In two joints of a robot arm, an output hub passes through a crossed roller bearing. Something has to pull the bearing's inner ring tight against the hub's shoulder. All distances are from the inner ring's rear face.

- The hub is threaded M30 × 0.5 and stands out 2.4 mm.
- The inner ring is 30 mm in the bore and 38.2 mm outside. The outer ring begins at 38.3 mm, level with it, and stands still while the hub turns.
- The gear's cup is screwed to the hub's end. Its boss, 34 mm across, begins at 2.5 mm, and its floor at 3.1 mm.
- A fixed wall with a 50 mm bore surrounds it, from 0 to 2.2 mm.
- Clamping force about 10 kN; the arm tips the joint with 50 N m.
- It is tightened from behind, before the gear goes on.
- Yearly need: 100.

There are only 2.4 mm of thread, and the cup must seat on the hub and not on this part. So it is a flat ring nut, 2.2 mm thick, turned and parted off from C45 and blackened.

A thickness of 2.2 mm gives over four turns of the fine thread. At 10 kN the thread shears at about 10 000 / (π × 30 × 2.2 × 0.75) = 64 MPa.

The nut is 40 mm across, wider than the inner ring. Its full face would rub on the standing outer ring. I therefore relieve the rim by 0.3 mm, and only a land of 37 mm touches. With the force on a mean radius of 16.8 mm, the land starts to lift at 10 000 × 0.0168 / 2 = 84 N m, above the 50 asked for.

The fixed wall keeps an open spanner off its rim, so six 2.5 mm holes on a 35 mm circle take a pin spanner.

The part in build123d (millimetres):

```python
"""Ring nut L."""

import math
from dataclasses import dataclass
from functools import cache
from build123d import *

LEAD = 0.3  # depth of the relief at the nut's rim
GAP = 0.5
SCREWS = 6
MOTOR_WALL = 3
BELL_PLATE = 2.5
PCB = 1.6
CLAMP_THICK = 2.5
CLAMP_SCREWS = 8
CLAMP_TURN = 22.5
NUT_THICK = 2.2
NUT_WALL = 5
NUT_HOLE = 2.5
HUB_NOSE = 2.4
HUB_SCREWS = 8
GRIP_SHIM = 0.1
SPLINE_PILOT, CASE_PLAY = 1.5, 0.4  # length of the circular spline's two pilots; it and the motor pass the link's bore freely
ROTOR_BEARING = (15, 21, 4)
TUBE_D = 10
TUBE_SEAL = (TUBE_D, 14, 3)  # keeps the gear's grease out of the hollow shaft
SENSOR_GAP = 1.8
MAGNET_THICK = 3.7
CLUTCH_LENGTH = 6.6
DOWEL_TURN = 15
STACK_TURN = 30


@dataclass(frozen=True)
class JointSize:
    """One frame size of the joint cartridge. Its z = 0 is the running gap, and the output lies toward +z."""

    tag: str
    skin: float  # outside diameter of the links
    band: float  # width of the white band
    ring: float  # width of a black ring
    cap: float  # diameter of the black cap
    bore: float  # seat in the link
    flange: float  # thickness of the output flange
    screw: float  # thread of the radial, clamp and output screws
    length: float  # and their length
    bearing: tuple  # crossed roller bearing: bore, outside, width
    land: float  # outside of the faces that bear on its inner ring
    cup: tuple  # flexspline: outside, height, boss, its thickness, bolt circle
    hub_screw: tuple  # thread, length
    spline: tuple  # circular spline: pilot, width, bolt circle
    bolt: tuple  # stack screws: thread, length
    dowel: tuple  # pins in the circular spline: diameter, length
    pin: tuple  # pins between the flange and the head of a pitch joint: diameter, length
    motor: tuple  # stator outside, stator bore, stack, end winding, rotor bore
    board_circle: float  # the driver board's screws
    inlet: tuple  # its XT30 socket: x and y between the pins, and the way that the mouth faces
    torque: tuple
    spring: float  # sheet of the brake's wave spring; the smallest size has no brake

    # Stations along the axis, from the flange to the board.
    face = property(lambda s: GAP + s.flange)
    out_row = property(lambda s: GAP + s.edge)
    dish = property(lambda s: s.face - s.flange / 2)
    row = property(lambda s: -s.band - s.edge)
    ring_back = property(lambda s: -CLAMP_THICK - s.bearing[2])
    hub_end = property(lambda s: s.ring_back - HUB_NOSE)
    boss = property(lambda s: s.hub_end - GRIP_SHIM)
    cup_floor = property(lambda s: s.boss - s.cup[3])
    cam_front = property(lambda s: s.cup_floor - s.hub_screw[0] - 0.6)
    nose = property(lambda s: s.cam_front - TUBE_SEAL[2] - 0.2)
    split = property(lambda s: s.motor_face + s.spline[1])
    motor_face = property(lambda s: s.boss - s.cup[1])
    spline_back = property(lambda s: s.motor_face - SPLINE_PILOT)
    front_bearing = property(lambda s: s.motor_face - ROTOR_BEARING[2])
    stack = property(lambda s: s.motor_face - MOTOR_WALL - 0.7 - s.motor[3])
    bell = property(lambda s: s.stack - s.motor[2] - s.motor[3] - 1.8)
    rear_bearing = property(lambda s: s.stack - s.motor[2] - 0.6 - ROTOR_BEARING[2])
    back = property(lambda s: s.bell - BELL_PLATE)
    tail = property(lambda s: s.magnets + MAGNET_THICK + CLUTCH_LENGTH * s.brake)
    board = property(lambda s: s.back - s.spacer)
    magnets = property(lambda s: s.board + SENSOR_GAP)
    # Sizes that follow from the others.
    brake = property(lambda s: s.spring > 0)
    spacer = property(lambda s: 10 if s.brake else 6)
    edge = property(lambda s: s.flange / 2)  # from a link's mouth to its radial screws
    rebate = property(lambda s: s.edge + s.ring / 2)  # and to the shoulder behind its black ring
    case = property(lambda s: s.bore - CASE_PLAY)
    pilot = property(lambda s: s.cup[4] - 2 * s.hub_screw[0])
    clamp_circle = property(lambda s: s.bearing[1] + s.screw + 3)
    clamp = property(lambda s: s.clamp_circle + 10)
    depth = property(lambda s: -s.band - s.board + PCB + 0.5)
    head_room = property(lambda s: s.board_circle + 5)
    seal = property(lambda s: s.bearing[1] - 8)
    out_circle = property(lambda s: s.cap - 2 * s.screw - 3)
    well = property(lambda s: s.cap - 4 * s.screw - 6)
    grip = property(lambda s: round(s.length - 1.5 * s.screw, 1))
    lead_circle = property(lambda s: (s.motor[0] + s.motor[1]) / 2)
    clamp_screws = property(lambda s: circle_of(s.clamp_circle, CLAMP_SCREWS, CLAMP_TURN))
    hub_screws = property(lambda s: circle_of(s.cup[4], HUB_SCREWS))
    stack_screws = property(lambda s: circle_of(s.spline[2], SCREWS, STACK_TURN))
    board_screws = property(lambda s: circle_of(s.board_circle, 3))
    nut_holes = property(lambda s: circle_of(s.bearing[0] + NUT_WALL, SCREWS))
    # Dowels help the screws with the torque: two between flange and head, and two between circular spline and bearing housing.
    head_dowels = property(lambda s: circle_of(s.out_circle, 2, DOWEL_TURN))
    pin_depth = property(lambda s: s.pin[1] / 2 + 0.5)
    stack_dowels = property(lambda s: circle_of(s.spline[2], 2, DOWEL_TURN))
    dowel_depth = property(lambda s: s.dowel[1] / 2 + 0.5)


LARGE = JointSize(
    "L", skin=83, band=7, ring=7, cap=64, bore=76, flange=8, screw=3, length=8, bearing=(30, 55, 10), land=37, cup=(63, 17, 34, 3, 22.5), hub_screw=(4, 10),
    spline=(65, 7, 70), bolt=(3, 45), dowel=(3, 10), pin=(4, 10), motor=(56, 39, 16, 3.5, 30), board_circle=62, inlet=(20, -17, 210), torque=(0.8, 60, 105), spring=0.5)


def half_section(*corners):
    """A turned outline on the XZ plane, through corners (diameter, z) or (diameter, z, chamfer)."""
    with BuildSketch(Plane.XZ) as sketch:
        Polygon(*[(c[0] / 2, c[1]) for c in corners], align=None)
        for d, z, size in (c for c in corners if len(c) == 3):
            chamfer(sketch.vertices().sort_by_distance((d / 2, z, 0))[0], size)
    return sketch.sketch


def circle_of(diameter, count, turn=0):
    """The points of a bolt circle."""
    return [(diameter / 2 * math.cos(a), diameter / 2 * math.sin(a)) for a in (math.radians(turn + k * 360 / count) for k in range(count))]


@cache
def make_ring_nut(s):
    """On the hub's fine thread, it presses the bearing's inner ring on the hub's shoulder with 10 kN. Only its land touches.
    The inner ring's rear face lies at z = -12.5, and the nut stands behind it, toward -z."""
    bore, outside, relief, back = s.bearing[0], s.bearing[0] + 2 * NUT_WALL, s.ring_back - LEAD, s.ring_back - NUT_THICK
    with BuildPart() as nut:
        revolve(half_section((bore, s.ring_back), (s.land, s.ring_back), (s.land, relief), (outside, relief), (outside, back), (bore, back)), Axis.Z)
        with Locations(*s.nut_holes):
            Hole(NUT_HOLE / 2)
    return nut.part


result = make_ring_nut(LARGE)
```
